This is the key mat for an outdoor instrument panel: 26 keys that press small switches and keep rain out. From the centre of the panel's face, x right and y up: the face is 2.2 mm thick, a circuit board lies 4.2 mm behind it, and the switches stand 2.3 mm off the board. Round 6 mm holes are at x 29, 38.5 and 48 with y 19.5, 10, 0.5 and −9, at (57.5, 29), and round (48, −22.8) at ±7.6 across and ±4.5 up. Oval holes, 7.8 x 5.6, are at x 29, 38.5 and 48 with y 29, at x 57.5 with y 19.5, 10, 0.5 and −9, and at x 29 with y −18.5 and −28. Screw posts 4.6 mm across stand at x 20.5 and x 67. Gloved use, IP55, 4,000 a year.

One sheet with all the keys on it has no joint for water to find, and silicone stays soft in the cold. It is pressed in a shut mould.

The mat is 41.5 x 70 mm and just fits between the two rows of posts. A frame 2 mm wide fills the 4.2 mm between face and board. On it runs a bead 0.6 mm high and 0.8 mm wide; when the board is screwed down, the bead is squashed against the face all round and makes the seal.

Inside the frame the mat is a web 1 mm thick that rests on the switches at 2.3 mm, so a key acts at once and the thin web gives way round it. Three keys need more room for this: the ovals at x 29 reach to x 25.3, and a frame 2 mm wide beside them begins at x 25, which leaves 0.3 mm of web, too short to bend at 1 mm thick, so they press hard and tilt. The frame's inner side is therefore set back by 0.6 mm, to the edge of the bead, over 7 mm beside each of the three; that leaves 0.9 mm of web, and the bead still stands on the frame over its whole width. As 0.9 mm is still short for a web 1 mm thick, the web is thinned to 0.5 mm round that half of the key. The keys are 5.6 mm round or 7.4 x 5.2 mm oval, 0.2 mm clear of their holes on every side so they don't stick. They stand 1.2 mm proud of the face, with rounded tops a glove can feel.

CAD program (CadQuery, mm):

```python
"""Keypad."""

import cadquery as cq

WALL = 2.2
SCREEN_T = 4.2
KEY_X, KEY_Y, KEY_PITCH, KEY_D, OVAL_W, OVAL_H, KEY_PROUD = 29, 29, 9.5, 5.6, 7.4, 5.2, 1.2
ARROWS_AT = (48, -22.8)
ARROWS_W = 15.2
ARROWS_H = 9
KEYPAD_X0, KEYPAD_X1, KEYPAD_Y, KEYPAD_BEAD, SWITCH_H = 23, 64.5, 35, 0.6, 2.3


def rounded(x0, x1, y0, y1, r, z, height):
    """A block between these sides, with corner radius r, standing on z."""
    return (
        cq.Workplane("XY", origin=(x0, y0, z))
        .box(x1 - x0, y1 - y0, height, centered=False)
        .edges("|Z")
        .fillet(r)
    )


def inset(k, z, height):
    """The keypad's outline set in by k, as a block standing on z."""
    return rounded(KEYPAD_X0 + k, KEYPAD_X1 - k, k - KEYPAD_Y, KEYPAD_Y - k, 3 - k, z, height)


PANEL_BOARD_Z = -WALL - SCREEN_T
POWER_KEY = (KEY_X + 3 * KEY_PITCH, KEY_Y)
ROUND_KEYS = ([(KEY_X + i * KEY_PITCH, KEY_Y - j * KEY_PITCH) for i in range(3) for j in range(1, 5)] + [POWER_KEY]
              + [(ARROWS_AT[0] + i * ARROWS_W / 2, ARROWS_AT[1] + j * ARROWS_H / 2) for i, j in ((1, 0), (0, 1), (-1, 0), (0, -1))])
OVAL_KEYS = [(KEY_X + i * KEY_PITCH, KEY_Y - j * KEY_PITCH) for i, j in ((0, 0), (1, 0), (2, 0), (3, 1), (3, 2), (3, 3), (3, 4), (0, 5), (0, 6))]

web = PANEL_BOARD_Z + SWITCH_H

bead = inset(0.6, -WALL, KEYPAD_BEAD).cut(inset(1.4, -WALL, KEYPAD_BEAD))
keypad = (
    inset(0, PANEL_BOARD_Z, SCREEN_T)
    .union(bead)
    .cut(inset(2, PANEL_BOARD_Z, SWITCH_H))
    .cut(inset(2, web + 1, SCREEN_T))
)

for x, y in OVAL_KEYS:
    if x == KEY_X:  # beside these the frame is set back to the bead, and the web is 0.5 thick
        recess = (KEYPAD_X0 + 1.4, x, y - 3.5, y + 3.5, 1)
        keypad = keypad.cut(rounded(*recess, PANEL_BOARD_Z, SWITCH_H))
        keypad = keypad.cut(rounded(*recess, web + 0.5, SCREEN_T))

key_plane = cq.Workplane("XY").workplane(offset=web + 0.5)
key_height = KEY_PROUD - web - 0.5
round_keys = key_plane.pushPoints(ROUND_KEYS).circle(KEY_D / 2).extrude(key_height)
oval_keys = key_plane.pushPoints(OVAL_KEYS).ellipse(OVAL_W / 2, OVAL_H / 2).extrude(key_height)
keypad = keypad.union(round_keys).union(oval_keys).faces(">Z").edges().fillet(0.8)

result = keypad
```
